An electrician judges a surge cartridge by the colour of a flag behind a small window, which this piece must close while staying clear for years in a box at up to 70 °C. The window is a slot with round ends, 12.6 x 5.5 mm, with a ledge 0.5 mm wide all round that lies about 0.75 mm below the cartridge's surface. The ledge is tilted by 7.5° across the slot's short side, while the window's walls run straight back in the direction in which the lens is put in. Fingers touch it when the cartridge is pulled, and there are 200,000 windows a year.

The lens has to be clear, tough under fingers and stable at 70 °C, so I mould it in polycarbonate, in a polished mould.

It is a slot shape of 12.4 x 5.3 mm, which leaves 0.1 mm all round in the window. The ledge carries it, and glue on the ledge holds it, so it needs no snaps that would show through.

The edge follows the window's walls and not the square of the tilted face. Over the 0.75 mm that sits in the window, a square edge would take up 0.75 x sin 7.5° = 0.10 mm of the 0.2 mm of play. At 1.1 mm thick the lens stands about 0.35 mm proud of the cartridge. The front edge has a radius of 0.2 mm, as fingers pass over it. The mould parts round the rim, with the gate at one end, away from the middle of the view.

CAD program (CadQuery, mm):

```python
"""Lens. Glued on the window's ledge

Drawn in its place in the surge protector: X up from the middle of its height, Y forward from its back, Z along the slot.
"""

from math import cos, radians, sin
import cadquery as cq

DEPTH = 65
PLAY = 0.2
POCKET_X = 22.6
CASE_X = POCKET_X - PLAY
BOW = 2
WINDOW_X, WINDOW_W, WINDOW_H, WINDOW_TILT = 16.3, 12.6, 5.5, 7.5
LENS_T = 1.1
LENS_PROUD = 0.35
LENS_R = 0.2
WINDOW = cq.Plane(
    origin=(WINDOW_X, DEPTH - BOW * (WINDOW_X / CASE_X) ** 2 - 0.1, 0),
    xDir=(0, 0, 1),
    normal=(sin(radians(WINDOW_TILT)), cos(radians(WINDOW_TILT)), 0),
)

outline = (
    cq.Workplane(WINDOW)
    .workplane(offset=LENS_PROUD - LENS_T)
    .slot2D(WINDOW_W - PLAY, WINDOW_H - PLAY)
    .val()
)
lens = cq.Solid.extrudeLinear(cq.Face.makeFromWires(outline), cq.Vector(0, LENS_T, 0))

result = cq.Workplane(obj=lens).faces(">Y").edges().fillet(LENS_R)
```
